We need the straight middle piece for the front and rear of a bolted frame that sits on a combine's grain tank and carries hinged panels. Two go in each kit, 400 a year.

It fills an 824 mm gap between two frame corners. Those are 90 mm high and 60 mm deep, and the faces must run through. Measured from the top inner edge at mid length:
- A joint plate 82.5 mm high, 57 mm deep and 5 mm thick is welded in at each end. Its two corners at the web are cut off by 4 mm, to clear bends. Its bolts must be reached from the tank side.
- Four 5/16 in bolts for the hold-downs enter from outside, 275 and 365 mm either side of the middle, 55 mm down.

The underside rests on the tank's rim all along. A panel lies on the top inner edge; allow 2300 N, spread over the length. Outdoors, -30 to 60 °C.

The joint bolts decide the section: a closed box would hide them, so I take a channel that opens towards the tank. It is 824 mm long, 90 × 60 mm, in 3 mm S235. The blank is laser cut with its holes, and both flanges are folded from the web with a 3 mm inside radius.

The tank's rim carries it along its length, so it doesn't work as a beam. What bends is the top flange, loaded at its free edge: 2300 N / 824 mm = 2.8 N/mm, times 57 mm to the web, over a section modulus of 3² / 6 mm³ per mm. That gives about 106 MPa, so mild steel will do.

Inside, the channel is 84 mm high, which leaves the joint plate 0.75 mm above and below. The four hold-down holes are 9 mm, in the web, where a nut can be reached from the open side.

The part in OpenSCAD (millimetres):

```openscad
// Long splice.

$fn = 96;

HANDS = [-1, 1];
PLATE = 3;
HEAVY = 4;
LUG_T = 5;
BEND = 3;
BOLT_HOLE = 9;
ACROSS = 2450;
CORNER_CUT = 525;
LONG = ACROSS / 2 - CORNER_CUT;
FRAME_H = 90;
FRAME_W = 60;
HINGE_IN = 228;
SADDLE_W = 134;
STRAIGHT_PLAY = 3;
LUG_OUT = (SADDLE_W - LUG_T) / 2 - HEAVY;
ARM = HINGE_IN + LUG_OUT - STRAIGHT_PLAY + LUG_T / 2;  // how far each frame corner reaches along this side
CLIP_AT = 320;
CLIP_BOLT = -55;
CLIP_BOLTS = 90;
eps = 0.01;

// Rectangle from x = 0, about y = 0, with its two far corners rounded.
module section(width, height, radius) {
    hull() {
        translate([0, -height / 2])
            square([width - radius, height]);
        for (side = HANDS)
            translate([width - radius, side * (height / 2 - radius)])
                circle(r = radius);
    }
}

// Frame channel along x, open inward, about its mid height.
module channel(start, end) {
    translate([start, 0, 0])
        rotate([90, 0, 90])
            linear_extrude(height = end - start)
                difference() {
                    section(FRAME_W, FRAME_H, BEND + PLATE);
                    translate([-eps, 0])
                        section(FRAME_W - PLATE + eps, FRAME_H - 2 * PLATE, BEND);
                }
}

module bolt_holes() {
    for (hand = HANDS, side = HANDS)
        translate([hand * CLIP_AT + side * CLIP_BOLTS / 2, 0, FRAME_H / 2 + CLIP_BOLT])
            rotate([-90, 0, 0])
                cylinder(d = BOLT_HOLE, h = FRAME_W + eps);  // for the hold-downs
}

difference() {
    channel(ARM - LONG, LONG - ARM);
    bolt_holes();
}
```
